Ash falls through a stove's grate and has to be carried out without spilling. Datum: the ash pit's floor, its front wall's inner face, and the centre line between two guides.

- The guides are 173 mm apart and 5 mm high. At the front their noses taper over 35 mm and stand 189 mm apart, wider than the door opening, so that they lead the pan in.
- The pit is 370 mm deep from front to back.
- The door opening is 182 mm wide and gives 87 mm of height over the floor.
- The grate's slots cover about 123 × 252 mm. Their middle is 6 mm right of the centre line and 184 mm behind the front wall. The grate's underside is 120 mm up.
- A day's firing leaves under 1 litre of ash, with live embers in it.
- The user draws it forward with one gloved hand, then carries it with both, about 2.5 kg when full.
- It must slide in without being aimed.
- 2,000 a year.

The pan has to catch everything under the slots and still pass the door. A box 170 × 320 mm runs with 1.5 mm of play at each guide and reaches at least 15 mm past the slots on every side. Pushed right back against the pit's rear wall, it still reaches about 9 mm past them in front.

It is 0.8 mm DC01, laser cut and bent, with its corners welded shut so that fine ash stays in. Stove paint is enough for a part that embers scratch.

The side and rear rims are folded over by 8 mm. That stiffens thin sheet and leaves no sharp edge for the hands. The folds make the rim 173.2 mm wide, but it lies far above the 5 mm guides and clears the door opening.

The front wall turns forward into a 23 mm lip with a folded edge, which is the grip. Over lip and rear rim the pan is 345 mm long, so it fits the pit with the door shut. It stands 61 mm high and holds about 3 litres.

The part in OpenSCAD (millimetres):

```openscad
/*
Ash pan.

The origin is on the pit's floor and the guides' centre line, at the middle of the box,
185.5 mm behind the front wall's inner face when the pan is in place. The door is toward -Y.
*/

$fn = 96;

THIN = 0.8;
HEM = 8;
PAN_W = 170;
PAN_L = 320;
PAN_H = 60;

w = PAN_W / 2;
l = PAN_L / 2;
bend = 2 * THIN;
rim = PAN_H - HEM;
grip = -PAN_L / 2 - 15;
turn = HEM - 1.5 * THIN;  // from a hem's mouth to the start of its fold

// Points of an arc about c, from angle a to angle b
function arc(c, r, a, b) =
    let (n = ceil($fn * abs(b - a) / 360))
    [for (i = [0 : n]) let (t = a + (b - a) * i / n) c + r * [cos(t), sin(t)]];

// Half a floor and its wall, bent up from thin sheet, with the rim folded back on itself.
module hemmed(half, length) {
    corner = [half - bend, bend];
    fold = [half + THIN / 2, rim + turn];

    rotate([90, 0, 0])
        linear_extrude(height = length, center = true)
            polygon(concat(
                [[0, 0]],
                arc(corner, bend, -90, 0),
                arc(fold, THIN / 2, 180, 0),
                [[half + THIN, rim], [half + 2 * THIN, rim]],
                arc(fold, 1.5 * THIN, 0, 180),
                arc(corner, bend - THIN, 0, -90),
                [[0, THIN]]
            ));
}

module sides() {
    for (side = [0, 1])
        mirror([side, 0, 0])
            hemmed(w, 2 * (l - bend));
}

module front() {
    rotate([0, 0, 90])
        hemmed(l, 2 * (w - bend));
}

// The pan's front wall, at -Y and here called back, turns outwards at the top into a grip with a hem under its edge;
// the wall called front above is the rear one
module back() {
    corner = [bend - l, bend];
    top = [-l - THIN, PAN_H - THIN];
    fold = [grip - turn, PAN_H - THIN / 2];

    rotate([90, 0, 90])
        linear_extrude(height = 2 * (w - bend), center = true)
            polygon(concat(
                [[0, 0]],
                arc(corner, bend, 270, 180),
                arc(top, THIN, 0, 90),
                arc(fold, THIN / 2, 90, 270),
                [[grip, PAN_H - THIN], [grip, PAN_H - 2 * THIN]],
                arc(fold, 1.5 * THIN, 270, 90),
                arc(top, 2 * THIN, 90, 0),
                arc(corner, bend - THIN, 180, 270),
                [[0, THIN]]
            ));
}

union() {
    sides();
    front();
    back();
}
```
